The rear of a drone's plastic top cover needs holding up on each side. The support stands on a 3 mm sheet-metal wing and reaches the cover's underside, 63 mm higher; both have a 5.5 mm hole on the same upright line. It carries the cover's weight, the air's push on it and a hand leaning on it. The cover comes off for service, while the support should stay on the drone. Splashes of chemical reach it. 400 are needed a year.

This is a plain standoff. I take 9.525 mm round 6061 bar, face it to 62.96 mm, and drill and tap it M5 at both ends, then anodise it against the chemicals.

The diameter leaves 2.3 mm of metal round the thread and a shoulder wider than the 5.5 mm holes, so the cover rests on the post's face and not on its screw. Each thread is 11 mm deep, which takes an ordinary short screw through cover or wing without bottoming. With separate screws above and below, the cover lifts off and the post stays on its wing, so long as the lower screw grips harder: the post is round, and undoing the upper screw could otherwise turn it off the lower one. The lower screw therefore goes in with high-strength threadlocker, the upper with medium at most. Both ends are alike, so it cannot be fitted upside down.

The part in FreeCAD (millimetres):

```python
"""Canopy post."""

import math
import FreeCAD as App
import Part
from FreeCAD import Vector

FRAME_Z = 485
SHEET = 3.04
PITCH = {3: 0.5, 4: 0.7, 5: 0.8, 6: 1, 8: 1.25}
BEAM_H = 52
SKIN = 2
CANOPY_DECK = 579
POST_D = 9.525
FRAME_TOP = FRAME_Z + BEAM_H / 2
UP, DOWN = Vector(0, 0, 1), Vector(0, 0, -1)


def tapped(at, along, m, deep):
    """A coarse thread so deep, drilled three pitches further."""
    return at, along, round(m - PITCH[m], 1), deep + 3 * PITCH[m], m, deep


def drill(part, holes):
    """Takes the holes out of the part."""
    for at, along, d, depth, tap, tap_depth in holes:
        r = d / 2
        thread = Part.makeCylinder(tap / 2, tap_depth, at, along)
        core = Part.makeCylinder(r, depth, at, along)
        tip = Part.makeCone(r, 0, r / math.tan(math.radians(59)), at + along * depth, along)
        part = part.cut(thread.multiFuse([core, tip]))
    return part.removeSplitter()


POST_LONG = CANOPY_DECK - SKIN - FRAME_TOP - SHEET
POST_HOLES = [tapped(Vector(0, 0, 0), UP, 5, 11), tapped(Vector(0, 0, POST_LONG), DOWN, 5, 11)]

post = Part.makeCylinder(POST_D / 2, POST_LONG)
post = drill(post, POST_HOLES)

result = post
Part.show(result)
```
